- Closes one end of a sheet steel connector box and gives its rear panel something to be screwed to.
- The box is a channel of 3 mm sheet: 300 mm between its two sides, which stand 103 mm above its floor, with 3 mm inside bend radii. The wall is welded in, flush with the channel's end.
- The panel lies over the rim on a foam strip 15 mm wide along the edge. The strip is 6 mm thick and must be squeezed to 4, no further.
- Two M5 panel screws enter at each end, 22.5 mm in from the wall's outer face and 120 mm either side of the box's middle.
- Load: the pull of the foam and of plugged cables.
- Dusty indoor air.
- 400 a year; the same piece serves both ends.

A flat wall would close the end, but the panel's screws need metal 22.5 mm inboard. I bend the wall's outer edge inward into a 30 mm return, level with the channel's rim, and put the screws there.

The screws go into pressed-in M5 standoffs, in 7.1 mm holes. Each is 7 mm long: 3 in the sheet and 4 proud, so the panel lands on them with the foam at exactly 4 mm. Their edge clears the 15 mm strip by about 4 mm.

The sheet is 3 mm DC01, like the channel that it is welded to. It measures 103 by 300 mm. The two corners at the channel's floor are cut off by 3 mm, because they would otherwise foul the inside bends. The piece is symmetrical about its middle, so one laser program and one bend make both ends.

The model, in build123d:

```python
"""Connector box end. Its outer face lies on z = 0, and z points into the box; x points from the channel's floor to its rim, with its zero halfway up the wall."""

from typing import NamedTuple
from build123d import *

LEAD_IN = 0.8
EDGE_BREAK = 0.4  # on the cut edges of pieces that are too large to tumble
PILOT_PLAY = 0.04
PITCH = {3: 0.5, 4: 0.7, 5: 0.8, 6: 1, 8: 1.25, 10: 1.5, 12: 1.75, 16: 2, 20: 2.5}
X_UP = (1, 0, 0)
Y_UP = (0, 1, 0)
UP = (0, 0, 1)
DOWN = (0, 0, -1)
PILOT_H = 6
STANDOFF_D = {3: 4.2, 5: 7.1}


def grid(xs, ys, zs):
    return [(x, y, z) for x in xs for y in ys for z in zs]


def both(v):
    return -v, v


def facing(at, up):
    return Plane(at, z_dir=up).location


def outline(corners):
    """A polygon of (x, y) or (x, y, corner radius), as a face that looks along +z."""
    with BuildSketch() as sketch:
        Polygon(*[c[:2] for c in corners], align=None)
        for x, y, r in (c for c in corners if len(c) == 3):
            fillet(sketch.vertices().sort_by_distance((x, y, 0))[0], r)
    face = sketch.face()
    return face if face.normal_at().Z > 0 else -face


def block(xs, ys, zs):
    return Solid.make_box(xs[1] - xs[0], ys[1] - ys[0], zs[1] - zs[0], Plane((xs[0], ys[0], zs[0])))


def turned(profile):
    """A profile of (radius, z) or (radius, z, corner radius), revolved about z."""
    with BuildPart() as part:
        revolve(Plane.XZ * outline(profile), Axis.Z)
    return part.part


def tube(inside, outside, low, high):
    return turned([(inside / 2, low), (outside / 2, low), (outside / 2, high), (inside / 2, high)])


class Cut(NamedTuple):
    """A machined feature, at each of its points; up points out of the metal.
    face, spigot: the points lie on the finished face, and depth is the stock above it.
    back: the same for a face that looks away from the tool, behind a bore.
    lead: the lead-in alone, of a bore that is made from its other end.
    edge: the chamfer round a faced boss; depth is its size, and inner the angle about +x that is left out.
    flat: d wide along x, and inner long. For it and all others the points are the mouths.
    inner: the hole that is there already; for a sink, the diameter of its mouth; for a face, a spigot or a ring groove, what is left as it is.
    broken: a countersink breaks the edge of a mouth that stays open."""
    name: str
    kind: str
    up: tuple
    at: list
    d: float
    depth: float
    inner: float = 0
    broken: bool = False


def tap_drill(cut):
    """Diameter and full depth of the hole under a thread."""
    return round(cut.d - PITCH[cut.d], 1), cut.depth + 3 * PITCH[cut.d]


def spigot_radius(cut):
    return (cut.inner - PILOT_PLAY) / 2


def room_of(cut):
    """What one feature takes away, with its mouth at the origin."""
    r, h, lead = cut.d / 2, cut.depth, LEAD_IN
    if cut.kind == "flat":
        return block(both(r), both(cut.inner / 2), (-h, 0))
    if cut.kind == "back":
        return turned([(0, 0), (r, 0), (r, -h - 1), (0, -h - 1)])
    if cut.kind == "face":
        return tube(cut.inner, cut.d, 0, h + 1)
    if cut.kind == "spigot":
        s = spigot_radius(cut)
        return turned([(s, 0), (r, 0), (r, h + 1), (s - lead, h + 1), (s - lead, PILOT_H), (s, PILOT_H - lead)])
    if cut.kind == "ring":
        return tube(cut.inner, cut.d, -h, 0)
    if cut.kind == "tap":
        core, deep = tap_drill(cut)
        return turned([(0, 1), (r, 1), (r, -h), (core / 2, -h), (core / 2, -deep), (0, -deep - 0.18 * core)])
    if cut.kind == "blind":
        return turned([(0, 1), (r, 1), (r, -h), (0, -h - 0.6 * r)])
    if cut.kind == "seat":
        return turned([(0, 1), (r + lead, 1), (r + lead, 0), (r, -lead), (r, -h), (0, -h)])
    if cut.kind == "lead":
        return turned([(0, 0), (r + lead, 0), (r, -lead), (0, -lead)])
    if cut.kind == "edge":
        with BuildPart() as part:
            revolve(Rot(0, 0, cut.inner / 2 + 180 * (cut.up == DOWN)) * Plane.XZ.location * outline([(r - h - 1, 1), (r + 0.5, -h - 0.5), (r + 0.5, 1)]), Axis.Z, 360 - cut.inner)
        return part.part
    if cut.kind == "sink":
        return turned([(0, 0), (cut.inner / 2, 0), (r, r - cut.inner / 2), (r, -h), (0, -h)])
    over = 0 if cut.kind == "groove" else 1
    return turned([(0, over), (r, over), (r, -h), (0, -h)])


def machine(cuts):
    """Takes a list of features out of the part that is being built."""
    rooms = []
    for cut in cuts:
        room = room_of(cut)
        if cut.broken:
            room += turned([(0, 0), (cut.d / 2 + EDGE_BREAK, 0), (0, -cut.d / 2 - EDGE_BREAK)])
        rooms += [facing(at, cut.up) * room for at in cut.at]
    add(rooms, mode=Mode.SUBTRACT)


class Tray(NamedTuple):
    """Sheet on z = 0, length by width over its flanges; flanges gives the height of each side that is bent up.
    clip: cut off the two corners at -x, where they lie in the bends of another piece."""
    length: float
    width: float
    t: float
    radius: float
    flanges: dict
    clip: float = 0


def folded(tray):
    outer = tray.radius + tray.t
    reach = {side: (tray.length if "x" in side else tray.width) / 2 - outer * (side in tray.flanges) for side in ("+x", "-x", "+y", "-y")}
    xs, ys = (-reach["-x"], reach["+x"]), (-reach["-y"], reach["+y"])
    with BuildPart() as part:
        add(block(xs, ys, (0, tray.t)))
        if tray.clip:
            chamfer(part.edges().filter_by(Axis.Z).group_by(Axis.X)[0], tray.clip)
        for side, high in tray.flanges.items():
            out = Vector(*(X_UP if "x" in side else Y_UP)) * (1 if "+" in side else -1)
            along, span = (Vector(Y_UP), ys) if "x" in side else (Vector(X_UP), xs)
            ends = Plane(out * reach[side] + along * span[0], x_dir=out, z_dir=out.cross(Vector(UP)))
            with BuildSketch(ends):
                with BuildLine():
                    CenterArc((0, outer), outer, -90, 90)
                    CenterArc((0, outer), tray.radius, -90, 90)
                    Polyline((outer, outer), (outer, high), (tray.radius, high), (tray.radius, outer))
                    Line((0, 0), (0, tray.t))
                make_face()
            extrude(amount=span[1] - span[0], dir=along)
    return part.part


BOX_L = 410
BOX_H = 306
BOX_DEEP = 106
BOX_T = 3
BOX_RETURN = 30
PANEL_SCREWS = (22.5, 120)
BOX = Tray(BOX_L, BOX_H, BOX_T, 3, {"+y": BOX_DEEP, "-y": BOX_DEEP})
BOX_END = Tray(BOX_DEEP - BOX_T, BOX_H - 2 * BOX_T, BOX_T, 3, {"+x": BOX_RETURN}, BOX.radius)
BOX_END_CUTS = [Cut("standoff holes", "drill", X_UP, grid([BOX_END.length / 2], both(PANEL_SCREWS[1]), PANEL_SCREWS[:1]), STANDOFF_D[5], BOX_T)]

with BuildPart() as part:
    add(folded(BOX_END))
    machine(BOX_END_CUTS)

result = part.part
```
